Inside a fuse switch, two contacts stay live when the fuses are out, and this part covers them while it lets the fuse blades through and the arc gas out. From the busbars' front face and the unit's middle (x right, y rearward, z up), the contacts are centred on x ±12.5, z 74.4 and 9.5 mm high, each with two leaves at least 4.8 mm apart whose lower edges are cut back 3.5 mm ahead of y -64; each stands in an arc chamber with 1.5 mm walls, 13.8 mm wide inside, that reaches forward to y -79.75 and narrows between z 78.3 and 81.3 to a flue 7.8 mm wide; blades 6 mm thick swing in from the front on an arc about y -65.6, z -91.6, and the fuse bodies sweep up to z 68.0. The housing's inner faces are at x ±24.2 and z 95.2 at its floor, y -45.7, and open by 0.5° toward the front, to x ±24.35 at the side windows, which are 4.5 × 2.6 mm at y -60.5, z 90.4; a wall 1.8 mm thick stands at x 0 up to z 69.4 (it and the chambers' walls are also measured at the floor, and taper by 0.5° a side toward the front), and the cover's two sprung prongs, 4 mm across, enter at x 0, z 81 and must click behind a face at y -74.2.

The face at y -74.2 sets the plate, which is 1.6 mm thick with its front at y -75.8. It is PA6-GF30, injection moulded with a straight pull, and has a slot of 4.1 × 4.6 mm for the prongs.

Guard walls, 1.35 mm thick, run back from its lower edge at z 68.3, 0.3 mm clear of the sweeping bodies. Blade slots 6.3 mm wide, open toward the fuses, guide the blades and are too narrow for a 12 mm test finger. Its tapered tip still enters, by about 5 mm, but ends between the contact's leaves without touching them, because their edges are cut back there. Over each arc chamber a cap laps the walls, so that hot gas does not cross to the next phase. The gas rises past a baffle and leaves through arches near the top.

Two arms catch in the side windows. Each bends 0.5 mm over 11.5 mm, a strain of 1.5 × 1.6 × 0.5 / 11.5² = 0.9%. That is enough for a part that is snapped in once and stays.

The part in CadQuery (millimetres):

```python
"""Upper hood."""

from math import dist, radians, sqrt, tan

import cadquery as cq

DRAFT, WALL, SHEET = 0.5, 1.8, 1.6  # draft angle; walls of the housing; ribs and hoods
HALF_W = 26
HALF_H = 97
SNAP_WINDOW = (4.5, 2.6)
SNAP_Y = -60.5
UPPER_SNAP = 90.4
BARB = 0.5
FLOOR_F = -45.7
PIVOT = (-65.6, -91.6)
IN_W = HALF_W - WALL
IN_H = HALF_H - WALL
FUSE_X = 12.5
FUSE_Z = 40
BLADE_Y = -56
BLADE_SLOT = 6.3
BODY_END = 27
BODY_BACK = BLADE_Y + 8
GUARD = round(PIVOT[1] + dist(PIVOT, (BODY_BACK, FUSE_Z + BODY_END)) + 0.35, 1)
GUARD_T = 1.35
GUARD_END = FLOOR_F - 2.6
PHASE_WALL = (FUSE_Z - 29.4, FUSE_Z + 29.4)  # between the upper fuses, 10 mm of creepage round its ends
JAW_W = 9.5
FEED_JAWS = [(x, GUARD + GUARD_T + JAW_W / 2) for x in (-FUSE_X, FUSE_X)]
FEED_SLOT = 5.1
CHAMBER, FLUE, CHAMBER_T, FLUE_TOP, BAFFLE_Y = (6.9, 3.9), 3.9, 1.5, 11, -54
CHUTE_Y = -75.8
CHUTE_CHEEK = (7.7, 8.2)
CHUTE_F = CHUTE_Y - CHUTE_CHEEK[0] / 2 - 0.1
CAP_T = 1.15
HOOD_Y = -75.8
ARCH_PITCH, ARCH_R, ARCH_Z, SILL, SILL_Y = 15.3, 4.7, 87.6, (-22.9, 22.9, 88.7, 90.3), -78
DETENT_Z = 81
DETENT_SLOT = (4.1, 4.6)
HOOD_CATCH = SNAP_Y - SNAP_WINDOW[0] / 2 + 0.1

under, half = HOOD_Y + SHEET, IN_W - 0.1


def depth(y):
    return cq.Workplane("XZ", origin=(0, y, 0))


def chamber(gap, z0, z1, end):
    """An arc chamber with its flue, so far outside the inner face, drafted from the hood's underside to end."""
    side, knee = CHAMBER[0] + gap, CHAMBER[1] + 0.4 * gap
    top = z1 - 1  # the slanting sides run on into the flue
    room = (
        depth(under)
        .polyline([
            (-side, z0), (side, z0), (side, knee),
            (side + knee - top, top), (-(side + knee - top), top), (-side, knee),
        ])
        .close()
        .extrude(under - end, taper=DRAFT)
    )
    flue = (
        depth(under)
        .center(0, z1 / 2)
        .rect(2 * (FLUE + gap), z1)
        .extrude(under - end, taper=DRAFT)
    )
    return room.union(flue)


def snap_arm(x, z, root, catch, reach, width=5.0, barb_w=2.2):
    """A springy arm from the depth root; its barb stands out to reach and bears at the depth catch."""
    tip = catch + 2.5
    arm = (
        depth(root)
        .center(x + (1 - SHEET) / 2, z)
        .rect(SHEET + 1, width)
        .extrude(root - tip, taper=DRAFT)
    )
    outside = (
        cq.Workplane("XY", origin=(0, 0, z - width))
        .polyline([(x, root), (x + 0.01 * (catch - root), catch), (x, tip), (x + 2, tip), (x + 2, root)])
        .close()
        .extrude(2 * width)
    )
    barb = (
        cq.Workplane("XY", origin=(0, 0, z - barb_w / 2))
        .polyline([(x - 0.5, catch), (reach, catch), (reach, catch + 0.4), (x, tip), (x - 0.5, tip)])
        .close()
        .extrude(barb_w)
    )
    return arm.cut(outside).union(barb)


hood = (
    depth(under)
    .center(0, (GUARD + IN_H + 0.05) / 2)
    .rect(2 * half, IN_H + 0.05 - GUARD)
    .extrude(SHEET)
    .edges("|Y and >Z")
    .fillet(1)
)
sill = (
    depth(HOOD_Y)
    .center(0, (SILL[2] + SILL[3]) / 2)
    .rect(SILL[1] - SILL[0], SILL[3] - SILL[2])
    .extrude(HOOD_Y - SILL_Y)
)
hood = hood.union(sill)

# Arches, widening toward the front
grow = (under - SILL_Y) * tan(radians(DRAFT))
foot = sqrt((ARCH_R + grow) ** 2 - grow**2)
arch = (
    cq.Workplane("XZ", origin=(0, under, ARCH_Z))
    .moveTo(ARCH_R, 0)
    .threePointArc((0, ARCH_R), (-ARCH_R, 0))
    .close()
    .workplane(offset=under - SILL_Y)
    .moveTo(foot, -grow)
    .threePointArc((0, ARCH_R + grow), (-foot, -grow))
    .close()
    .loft()
)
for x in (-ARCH_PITCH, 0, ARCH_PITCH):
    hood = hood.cut(arch.translate((x, 0, 0)))

detent = depth(under).center(0, DETENT_Z).rect(*DETENT_SLOT).extrude(SHEET)
hood = hood.cut(detent)  # for the cover's detent

# Guard walls toward the fuses, a baffle in each flue, and caps over the arc chutes
guard_x0 = WALL / 2 + 0.3
guard_x = (guard_x0 + half) / 2
guards = (
    depth(under)
    .pushPoints([(side * guard_x, GUARD + GUARD_T / 2) for side in (1, -1)])
    .rect(half - guard_x0, GUARD_T)
    .extrude(under - GUARD_END, taper=DRAFT)
)
baffles = (
    depth(under)
    .pushPoints([(x, z + FLUE_TOP + 0.75) for x, z in FEED_JAWS])
    .rect(2 * FLUE, 1.3)
    .extrude(under - BAFFLE_Y, taper=DRAFT)
)
hood = hood.union(guards).union(baffles)

cap = chamber(CHAMBER_T + 0.85, -JAW_W / 2 - GUARD_T, FLUE_TOP + 1.4, CHUTE_F - CAP_T)
for x, z in FEED_JAWS:
    hood = hood.union(cap.translate((x, 0, z)))

# The hollows of the caps, into which the arc chambers' walls reach
hollow = chamber(CHAMBER_T - 0.15, -JAW_W / 2, FLUE_TOP + 0.1, CHUTE_F)
for x, z in FEED_JAWS:
    hood = hood.cut(hollow.translate((x, 0, z)))

# Slots that guide the blades into the jaws: open toward the fuse, widest at the front
slot_length = BLADE_Y + 1 - (CHUTE_F - CAP_T)
slot_grow = 2 * slot_length * tan(radians(DRAFT))
blade_slots = (
    depth(CHUTE_F - CAP_T)
    .pushPoints([(x, z - FEED_SLOT / 4) for x, z in FEED_JAWS])
    .rect(BLADE_SLOT + slot_grow, 2.5 * FEED_SLOT + slot_grow)
    .extrude(-slot_length, taper=DRAFT)
)
hood = hood.cut(blade_slots)

wall_slot = (
    depth(under)
    .center(0, sum(PHASE_WALL) / 2)
    .rect(WALL, PHASE_WALL[1] - PHASE_WALL[0])
    .extrude(SHEET)
)
hood = hood.cut(wall_slot)  # the drafted wall passes it with play

arm = snap_arm(half, UPPER_SNAP, under, HOOD_CATCH, IN_W + 0.15 + BARB, width=3.6)
hood = hood.union(arm).union(arm.mirror("YZ"))

result = hood
```
